- The glossy black face panel of a toy spaceman's helmet. Nobody looks through it.
- Datum: neck axis at the collar's top face; the helmet's halves meet in the vertical plane through it.
- It goes in from behind, into the front half, whose wall is 1.6 mm thick. The inner surface is about 13.8 mm to each side and 14.2 forward at 10.6 mm up, and 14.1 and 14.4 at 15.6 up.
- Window in that wall: 26.6 mm wide, from 4.9 to 17.8 mm up, narrower toward the chin. Its edges open forward at 1° a side; these sizes hold 9 mm forward of the joint plane.
- The rear half has two ribs on each side, 7.4 and 13.6 mm up, from 10.8 mm outward. They end at the joint plane.
- Children poke it and try to pick it out. Falls from 1 m.
- 100,000 a year.

The panel has to be safe from fingers without a fastener, so it is wider than its window. A curved band 1.2 mm thick lies behind the helmet's wall with 0.1 mm of play. It overlaps the window by about 1.0 mm above and 0.6 mm below. Both ends run back to the joint plane, where the rear half's ribs hold them, so it can go neither out nor in.

The visible face stands forward from the band into the window, about 0.4 mm clear at the middle of its top edge, but only 0.04 to 0.14 mm on each side where it is widest. Two mouldings of this width can vary by more than that, and the face would then jam in the window. Before the tool is cut, the face must be drawn 0.15 mm smaller all round, which leaves at least 0.19 mm. It stays 0.7 mm below the helmet's surface, so the rim takes the scratches.

Black ABS, injection moulded in a polished cavity, gives the gloss without paint. The gate is on one end of the band, out of sight.

CAD program (build123d, mm):

```python
"""Visor. z is the height above the floor the toy stands on: the neck datum lies at x = 0, y = 0, z = 154.4. The face looks toward -y."""

import math
from bisect import bisect
from functools import cache
from itertools import accumulate
from build123d import *

FRONT = -1
ARC = "arc"
HELMET_WALL = 1.6
DRAFT = 1.0
OVERRUN = 0.4  # a loft runs this far past the parting plane before it is trimmed
SKULL = [(154.7, 9.3, 11, 8.9), (156.5, 11.5, 13.1, 11.1), (160, 14.1, 14.9, 13.7), (165, 15.4, 15.8, 15.3), (170, 15.7, 16, 16.2), (175, 15.4, 15.7, 16.2),
         (180, 14.4, 14.4, 15), (184, 12.6, 12.4, 13), (187.5, 9.6, 9.4, 10), (189.6, 6, 6, 6.3), (190.5, 2.8, 2.8, 3)]
VISOR = [(0, 172.2), (12.9, 171.8), (13.3, 168.3), (11.2, 163.5), (11.2, 161.2), (7.2, 159.8, ARC), (2.9, 159.3), (2.3, 160.4), (0, 160.4)]
VISOR_SINK, VISOR_BACK, VISOR_BAND = 0.7, 2.9, (158.4, 173.5)


def both_sides(half):
    """A symmetric outline from its half at x >= 0, given from the top down."""
    return [*half, *flipped(p for p in reversed(half) if p[0])]


def flipped(outline):
    return [(-p[0], *p[1:]) for p in outline]


def box_outline(x0, x1, z0, z1):
    return [(x0, z0), (x1, z0), (x1, z1), (x0, z1)]


def outline_wire(outline, y, grow=0.0):
    flat = [Vector(p[0], p[1]) for p in outline]
    turn = math.copysign(1, sum(a.cross(b).Z for a, b in zip(flat, flat[1:] + flat[:1])))
    points = []
    for before, here, after in zip(flat[-1:] + flat[:-1], flat, flat[1:] + flat[:1]):
        m, n = (way.normalized().cross(Vector(0, 0, turn)) for way in (here - before, after - here))
        moved = here + (m + n) * (grow / max(1 + m.dot(n), 0.3))
        points.append(Vector(moved.X, y, moved.Y))
    edges = []
    for k, p in enumerate(outline):
        if ARC in p:
            edges.append(Edge.make_three_point_arc(points[k - 1], points[k], points[(k + 1) % len(points)]))
        elif ARC not in outline[k - 1]:
            edges.append(Edge.make_line(points[k - 1], points[k]))
    return Wire(edges)


def prism(outline, side, start=-1.0, stop=22.0, grow=0.0, draft=DRAFT, true_at=0.0):
    """An outline drawn out from depth start to stop. It narrows with depth; a negative draft widens it, for a pocket."""
    solid = Solid.extrude(Face(outline_wire(outline, side * start, grow)), (0, side * (stop - start), 0))
    walls = [f for f in solid.faces() if abs(f.normal_at().Y) < 0.5]
    return solid.draft(walls, Plane((0, side * true_at, 0), z_dir=(0, side, 0)), draft) if draft else solid


def half(solid, side):
    return solid.split(Plane((0, 0, 0), z_dir=(0, side, 0)), Keep.TOP)


def section(a, b, depth, full, side, lean):
    """Half a superellipse from a to b; full is 2 for an ellipse and 4 for a rounded box."""
    wide, high, slope = (b - a).length / 2, depth + OVERRUN, math.tan(math.radians(2 * DRAFT))
    fine = []
    for k in range(201):
        rise = high * math.sin(k * math.pi / 200) ** (2 / full) if 0 < k < 200 else 0
        fine.append(complex(math.copysign(abs(math.cos(k * math.pi / 200)) ** (2 / full), k - 100) * (wide - slope * rise), rise))
    run = [0, *accumulate(abs(q - p) for p, q in zip(fine, fine[1:]))]
    spots = [(bisect(run, s := run[-1] * k / 14) - 1, s) for k in range(1, 14)]
    flat = [fine[0], *(fine[i] + (fine[i + 1] - fine[i]) * (s - run[i]) / (run[i + 1] - run[i]) for i, s in spots), fine[-1]]
    middle, across, up = (a + b) / 2, (b - a).normalized(), Vector(0, side, 0) + lean
    points = [middle + across * p.real + up * (p.imag - OVERRUN) for p in flat]
    ways = [(across * slope + up * way) * (run[-1] / 14) for way in (1, -1)]
    return Wire([Edge.make_spline(points, ways, parameters=list(range(15)), scale=False), Edge.make_line(points[-1], points[0])])


def even(rows, count):
    """Rows at even steps, on smooth curves through the given ones."""
    steps = [(math.dist(p[:2], q[:2]) + math.dist(p[2:4], q[2:4])) / 2 + abs(p[4] - q[4]) / 2 for p, q in zip(rows, rows[1:])]
    rates = [[(v - u) / h for u, v in zip(p, q)] for p, q, h in zip(rows, rows[1:], steps)]
    slopes = [rates[0], *([(u * k + v * h) / (h + k) for u, v in zip(p, q)] for p, q, h, k in zip(rates, rates[1:], steps, steps[1:])), rates[-1]]
    out = []
    for i in range(count):
        s, k = i * sum(steps) / (count - 1), 0
        while k < len(steps) - 1 and s > steps[k]:
            s, k = s - steps[k], k + 1
        t, h = s / steps[k], steps[k]
        out.append([(1 + 2 * t) * (1 - t) ** 2 * u + t * (1 - t) ** 2 * h * p + t * t * (3 - 2 * t) * v + t * t * (t - 1) * h * q
                    for u, v, p, q in zip(rows[k], rows[k + 1], slopes[k], slopes[k + 1])])
    return out


def body(rows, full, side, grow=0.0, count=12):
    """A smooth half body through rows (x, z, x, z, front depth, rear depth): the two ends of each section and its height.
    grow moves the whole surface outward."""
    rows = even(rows, count)
    ends = [[Vector(r[k], 0, r[k + 1]) for r in rows] for k in (0, 2)]
    depths = [r[4 if side == FRONT else 5] for r in rows]
    wires = []
    for i, depth in enumerate(depths):
        j, k = max(i - 1, 0), min(i + 1, count - 1)
        across = (ends[1][i] - ends[0][i]).normalized()
        step = (ends[0][k] + ends[1][k] - ends[0][j] - ends[1][j]) / 2
        ahead = (step - across * step.dot(across)).normalized()
        slope = (depths[k] - depths[j]) / step.dot(ahead)
        moves = []
        for rail, way in zip(ends, (-1, 1)):
            out = (rail[k] - rail[j]).normalized().cross(Vector(0, 1, 0))
            moves.append(out * (grow * math.copysign(1, way * out.dot(across))))
        depth += grow * math.hypot(1, slope) + slope * (moves[0] + moves[1]).dot(ahead) / 2
        lean = ahead * (math.tan(math.radians(DRAFT)) * (1 - 2 * i / (count - 1)))
        if depth > 1:
            wires.append(section(ends[0][i] + moves[0], ends[1][i] + moves[1], depth, full, side, lean))
    return half(Solid.make_loft(wires), side)


def upright(rows):
    """Rows of a symmetric body from (z, half width, front depth, rear depth)."""
    return [(-wide, z, wide, z, front, rear) for z, wide, front, rear in rows]


def half_shell(outside, inside, proud=()):
    with BuildPart() as shell:
        add(outside)
        add(inside, mode=Mode.SUBTRACT)
        if proud:
            add(proud)
    return shell.part


@cache
def skull(side, grow=0.0):
    return body(upright(SKULL), 2.15, side, grow, 14)


@cache
def visor():
    with BuildPart() as outside:
        add(skull(FRONT, -VISOR_SINK) & prism(both_sides(VISOR), FRONT, grow=-0.2, true_at=9))
        add(skull(FRONT, -HELMET_WALL - 0.1) & prism(box_outline(-20, 20, *VISOR_BAND), FRONT))
    return outside.part, [skull(FRONT, -VISOR_BACK)], []


result = half_shell(*visor())
```
